The right wing of our model plane is an open, ribbed shell. Your piece closes it from above and completes the aerofoil. Measure x outboard from the plane's centre, y aft from the nose, z up from the ground line, in mm.

The seat in the shell starts at y 246 and ends at y 354, or at y 362 outboard of x 181. Its outer end is at x 441. From x 281 outward the front edge sweeps back to y 291. The seat lies 3.48 below the finished surface. At the root the seat ends on a slant, from x 56.2 at y 246 to x 52.1 at y 354. A plastic block caps that end from y 271 to 348: its plate is let in by 1.6, its flange laps the finished surface, and its collar round the spar, 11.5 across, reaches x 63.

An 8 mm spar lies at y 288, z 104 in a trough 8.2 wide, open above, out to x 350. A servo lies on its side in the shell, its upper face 12 above the wing's flat underside. Its case covers x 216 to 238 and y 302.5 to 325.5.

In a hard pull-up the half wing lifts 26 N, which squeezes the upper skin. 5,000 a year.

The cover is skin, lid and stop in one. It is moulded in foam, like any piece that must follow a curved aerofoil at little weight, and is 3.4 thick so that it lies flush with a bond line of 0.08. Its edge stands back from the seat by the same amount.

The spar's trough is open above, so when the wing is pressed down, as in a hard landing, the spar and the shell could part. A rib under the cover, 8.04 wide, drops into the trough and ends 0.1 above the spar. It holds the spar down from x 63 to 350.

The servo is pushed in from below and needs something to stop against. A pad of 18 x 19 reaches down to 12 above the underside and does that. It is 2 smaller than the case on every side, so it bears on the case alone.

Glued all round and on the ribs, the thin skin is supported against buckling when the wing bends up.

The model, in CadQuery:

```python
"""Right wing cover. It is drawn as the left one and mirrored, so outboard is toward negative x in the result."""

import math
import cadquery as cq

TAPER = 0.038
GLUE = 0.08  # bond line
WING_LE, WING_TE, TE_THICK = 236, 402, 3
WING_BASE, DIHEDRAL = (50, 89.5), 1.2  # a point of the flat underside
WING_ROWS = [(44, WING_LE, 22.5, 0), (160, WING_LE, 20.8, 0), (265, WING_LE, 19.2, 0), (296, 238, 18.6, 0), (360, 248.5, 17, 0), (416, 262, 15, 0), (452, 275, 13.5, 0)]
WING_FOIL = (-5, [0, 0.012, 0.042, 0.095, 0.177, 0.3, 0.455, 0.63, 0.795, 0.925, 0.993, 0.98, 0.87, 0.665, 0.37, 0])
ROOT_X = 38
ROOT_WIDTH = 18.5
ROOT_BLOCK_Y = (271, 348)
BLOCK_WALL = 1.6
SPAR_AT = (288, 104)
SPAR_D = 8
SPAR_LENGTH = 700
SPAR_WAY = SPAR_D + 0.2
BOSS_END_X = 63
SPAR_BOSS_D = SPAR_D + 3.2
GROOVE_WIDTH, GROOVE_DEPTH = 1.2, 0.7
INNER_PANEL = [(80, 286), (105, 260), (270, 260), (218, 354), (80, 354)]
OUTER_PANEL = [(292, 264), (403, 287), (415, 315), (393, 354), (242, 354)]
PANEL_RING, TIP_SEAM = (397, 309, 6), [(441, 291), (441, 362)]
LAMP_SEAM = [(414, 255), (425, 289), (441, 291), (453, 270)]
AILERON_X = (181, 441)
WING_SERVO = (246.5, 319.5)
COVER_FRONT, COVER_BACK, COVER_T = 246, (INNER_PANEL[3][1], 362), 3.4
COVER_PLAN = [(40, COVER_FRONT), (281, COVER_FRONT), *OUTER_PANEL[:2], LAMP_SEAM[1], TIP_SEAM[0], (AILERON_X[1], COVER_BACK[1]), (AILERON_X[0], COVER_BACK[1]), (AILERON_X[0], COVER_BACK[0]), (40, COVER_BACK[0])]
SERVO_SIZE = (23, 12, 22)
SERVO_SHAFT_IN = 6
SERVO_FOOT = 30.5


def tan(degrees):
    return math.tan(math.radians(degrees))


def shifted(points, by, closed=True):
    """The line through the points, moved to its left."""
    spots, out = [cq.Vector(*p) for p in points], []
    for k, p in enumerate(spots):
        before = p - spots[k - 1] if closed or k else spots[1] - p
        after = spots[(k + 1) % len(spots)] - p if closed or k < len(spots) - 1 else before
        a, b = (cq.Vector(-v.y, v.x).normalized() for v in (before, after))
        q = p + (a + b) * (by / (1 + a.dot(b)))
        out.append((q.x, q.y))
    return out


def track(points, width):
    """The outline of a groove along the points."""
    return shifted(points, width / 2, False) + shifted(points, -width / 2, False)[::-1]


def faired(rows, at):
    """The row at a station, on curves that pass through the given rows and never overshoot them."""
    k = min(max(sum(r[0] <= at for r in rows) - 1, 0), len(rows) - 2)
    rate = lambda i: [(v - u) / (rows[i + 1][0] - rows[i][0]) for u, v in zip(rows[i], rows[i + 1])]
    slope = lambda i: [2 * p * q / (p + q) if p * q > 0 else 0 for p, q in zip(rate(max(i - 1, 0)), rate(min(i, len(rows) - 2)))]
    h = rows[k + 1][0] - rows[k][0]
    t = (at - rows[k][0]) / h
    return [(1 + 2 * t) * (1 - t) ** 2 * a + t * (1 - t) ** 2 * h * p + t * t * (3 - 2 * t) * b + t * t * (t - 1) * h * q for a, b, p, q in zip(rows[k], rows[k + 1], slope(k), slope(k + 1))]


def steps(start, end, count):
    return [start + (end - start) * k / (count - 1) for k in range(count)]


def foil_points(table, lead, trail, thick, inset=0.0):
    first, heights = table
    roots = [(first + k) / 10 for k in range(len(heights))]
    line = [cq.Vector(lead + (trail - lead) * u * u, h * thick + (TE_THICK * u ** 6 if u > 0 else 0)) for u, h in zip(roots, heights)]
    ways = [(line[min(k + 1, len(line) - 1)] - line[max(k - 1, 0)]).normalized() for k in range(len(line))]
    ways[0] = cq.Vector(-1, 0)
    return [(p.x + inset * w.y, p.y - inset * w.x) for p, w in zip(line, ways)]


def foil(table, x, lead, trail, thick, base=0.0, inset=0.0):
    """An aerofoil across x, from its under side round the nose to its blunt trailing edge."""
    spots = [cq.Vector(x, y, base + z) for y, z in foil_points(table, lead, trail, thick, inset)]
    spots[-1] = cq.Vector(x, trail - inset, spots[-1].z)
    heel = cq.Vector(x, trail - inset, spots[0].z)
    ends = [cq.Vector(0, -0.1 * (trail - lead), 0), (spots[-1] * 3 - spots[-2] * 4 + spots[-3]) * 0.5]
    return cq.Wire.assembleEdges([
        cq.Edge.makeSpline(spots, tangents=ends, parameters=[float(k) for k in range(len(spots))], scale=False),
        cq.Edge.makeLine(spots[-1], heel),
        cq.Edge.makeLine(heel, spots[0]),
    ])


def wing_base(x):
    return WING_BASE[1] + tan(DIHEDRAL) * (x - WING_BASE[0])


def wing_section(row, inset=0.0):
    x, lead, thick, droop = row
    return foil(WING_FOIL, x, lead, WING_TE, thick, wing_base(x) - droop, inset)


def wing_skin(inset=0.0):
    sections = [wing_section(faired(WING_ROWS, x), inset) for x in steps(WING_ROWS[0][0], WING_ROWS[-1][0], 15)]
    return cq.Workplane(obj=cq.Solid.makeLoft(sections))


def root_x(y, out=0.0):
    """The wing's root runs parallel to the fuselage's tapered side."""
    return ROOT_X + out - TAPER * (y - WING_LE)


def root_slab(inner, outer, y0=200, y1=430, z0=40, z1=140):
    """What lies between two planes parallel to the wing's root face."""
    points = [(root_x(y0, inner), y0), (root_x(y0, outer), y0), (root_x(y1, outer), y1), (root_x(y1, inner), y1)]
    return cq.Workplane("XY").workplane(offset=z0).polyline(points).close().extrude(z1 - z0)


UNDERSIDE = cq.Plane(origin=(0, 0, wing_base(0)), xDir=(1, 0, tan(DIHEDRAL)), normal=(-tan(DIHEDRAL), 0, 1))


def above_underside(height):
    return cq.Workplane(UNDERSIDE).workplane(offset=height)


def cradle(at, d, end):
    """A trough along x, open above."""
    y, z = at
    return cq.Workplane("YZ").workplane(offset=40).center(y, z + 10).slot2D(20 + d, d, 90).extrude(end - 40)


def panel_lines():
    """The grooves of the wing's panel lines, down to their floor."""
    lines = (
        above_underside(4)
        .center(*PANEL_RING[:2])
        .circle(PANEL_RING[2] + GROOVE_WIDTH / 2)
        .circle(PANEL_RING[2] - GROOVE_WIDTH / 2)
        .extrude(25)
    )
    for panel in (INNER_PANEL, OUTER_PANEL):
        lines = lines.union(
            above_underside(4)
            .polyline(shifted(panel, -GROOVE_WIDTH / 2)).close()
            .polyline(shifted(panel, GROOVE_WIDTH / 2)).close()
            .extrude(25)
        )
    for seam in (LAMP_SEAM, TIP_SEAM):
        lines = lines.union(above_underside(-3).polyline(track(seam, GROOVE_WIDTH)).close().extrude(28))
    return lines.cut(wing_skin(GROOVE_DEPTH))


def make_left_wing_cover():
    """The wing's top skin, with a rib that closes the spar's trough and a pad that seats the servo."""
    (servo_x, servo_y), (long, wide, high), (y, z) = WING_SERVO, SERVO_SIZE, SPAR_AT
    foot, rear, half = servo_x - SERVO_FOOT, servo_y + SERVO_SHAFT_IN, SPAR_WAY / 2 - GLUE
    skin = wing_skin()
    plan = cq.Workplane("XY").workplane(offset=98).polyline(shifted(COVER_PLAN, GLUE)).close().extrude(22)
    rib = (
        cq.Workplane("XY")
        .box(SPAR_LENGTH / 2 - BOSS_END_X, 2 * half, 3, centered=(False, True, False))
        .translate((BOSS_END_X, y, z + SPAR_WAY / 2))
    )
    pad = (
        above_underside(wide)
        .center(foot + high / 2, rear - long / 2)
        .rect(high - 4, long - 4)
        .extrude(20 - wide)
        .intersect(skin.translate((0, 0, -COVER_T / 2)))
    )
    return (
        skin.cut(panel_lines())
        .intersect(plan)
        .cut(skin.translate((0, 0, -COVER_T)))
        .union(rib)
        .union(pad)
        # The wing's root face, and the room for the root block.
        .cut(root_slab(-30, ROOT_WIDTH + 0.1))
        .cut(root_slab(0, ROOT_WIDTH + 0.1 + BLOCK_WALL + GLUE, ROOT_BLOCK_Y[0] - 0.2, ROOT_BLOCK_Y[1] + 0.2))
        .cut(cradle(SPAR_AT, SPAR_BOSS_D + 0.5, BOSS_END_X + 0.3))
    )


left = make_left_wing_cover()

result = left.mirror("YZ")
```
